- Forms the visible dome of a wind chime, and hangs the ringing parts softly enough to bob.
- Datum: the top of the cap above, on the axis; drops are measured down.
- Cap: a cone 34 mm across at its edge, 13.5 mm down, sloping 29.5° from level.
- Rim: a ring of 2 mm wire, 28 mm centre-line radius, 46 mm down. It has a butt joint that needs covering.
- Four wraps of 1.4 mm wire stand on the rim, 90° apart, reaching 2.4 mm above its centre.
- Load: 0.9 N steady, which may stretch it by 8 mm at most; a 5 N tug on top of that, with no lasting stretch.
- Soldered at both ends. Copper look, porch air. 20,000 a year.

A soft dome that springs back is an open coil of spring steel. It starts with half a turn on the cap's cone at 16 mm radius, then widens over four turns to the rim's 28 mm. Two more turns go straight down. The first full turn ends at 20.5 mm radius, 14.5 mm down, so that the wire just clears the cone and its edge, by about 0.03 mm. With a drop of 15.5 mm it would fall faster than the cone slopes, and cut about 0.2 mm into the cap's edge.

Wire size follows from the sag. Six turns in 1.8 mm wire give 7.5 mm per newton (the sum of 64R³/Gd⁴), so 0.9 N stretches the coil by just under 7 mm. In 1.6 mm wire it would pass 10 mm. Under the tug, 5.9 N at 28 mm radius twists the wire to 144 MPa, and it returns.

The last turn ends just above one of the wraps and clears it by about 0.15 mm. Over the next 24° the wire drops onto the rim, then follows it for 62°. That gives a 30 mm lap for solder, long enough to bridge the rim's joint. The path is all tangent arcs, so a wire former can coil it in one go. Copper plating follows; the lacquer waits until the dome is soldered, as solder won't take on it.

The part in CadQuery (millimetres):

```python
"""Spiral."""

from math import atan2, cos, radians, sin, tan
import cadquery as cq

PLAY = 0.03
WIRE = 1.4
CAP_R = 17
CAP_HIGH = 13.5
NECK_R = 3.75
NECK_HIGH = 6
SPIRAL_WIRE = 1.8  # the drops are as coiled; the steady 0.9 N load adds just under 7 mm, which a stouter wire keeps small
RIM_WIRE, RIM_R, RIM_DROP = 2, 28, 46
SPIRAL_TOP_R = 16
SPIRAL_TURNS = [(20.5, 14.5), (24, 20), (26.5, 25.5), (RIM_R, 31), (RIM_R, 37)]  # radius, drop; a lower first turn would cut into the cap's edge
LANDING, LAP = 24, 62  # degrees: past a wrap the spiral drops onto the rim, and is soldered over the rim's joint


def coiled_path(at, way, points):
    """Tangent arcs through points in space."""
    arcs = []
    for point in points:
        arc = cq.Edge.makeTangentArc(at, way, point)
        arcs.append(arc)
        at, way = arc.endPoint(), arc.tangentAt(1)
    return cq.Wire.assembleEdges(arcs)


def spiral_path():
    """Half turns, the first on the cap's cone; the last ends over one of the rim's wraps, and from there the wire lands on the rim."""
    slope = atan2(CAP_HIGH - NECK_HIGH, CAP_R - NECK_R)
    on_cap = (SPIRAL_TOP_R, CAP_HIGH - (CAP_R - SPIRAL_TOP_R) * tan(slope) - (SPIRAL_WIRE / 2 + PLAY) / cos(slope))
    on_rim, step = RIM_DROP - (RIM_WIRE + SPIRAL_WIRE) / 2 - PLAY, WIRE + 5 * PLAY
    turns = [cq.Vector(*turn) for turn in (on_cap, *SPIRAL_TURNS, (RIM_R, on_rim - step))]
    halves = [turns[0], *(p for a, b in zip(turns, turns[1:]) for p in (a, (a + b) / 2)), turns[-1]]
    points = [cq.Vector(p.x * (-1) ** k, 0, -p.y) for k, p in enumerate(halves)]
    landing = [
        cq.Vector(-RIM_R * cos(radians(turn)), RIM_R * sin(radians(turn)), up - on_rim)
        for turn, up in ((LANDING / 2, step / 2), (LANDING, 0), (LANDING + LAP, 0))
    ]
    return coiled_path(points[0], cq.Vector(0, -1, 0), points[1:] + landing)


path = spiral_path()
d = SPIRAL_WIRE

result = (
    cq.Workplane("XZ", origin=path.startPoint().toTuple())
    .circle(d / 2)
    .sweep(path, transition="transformed")
)
```
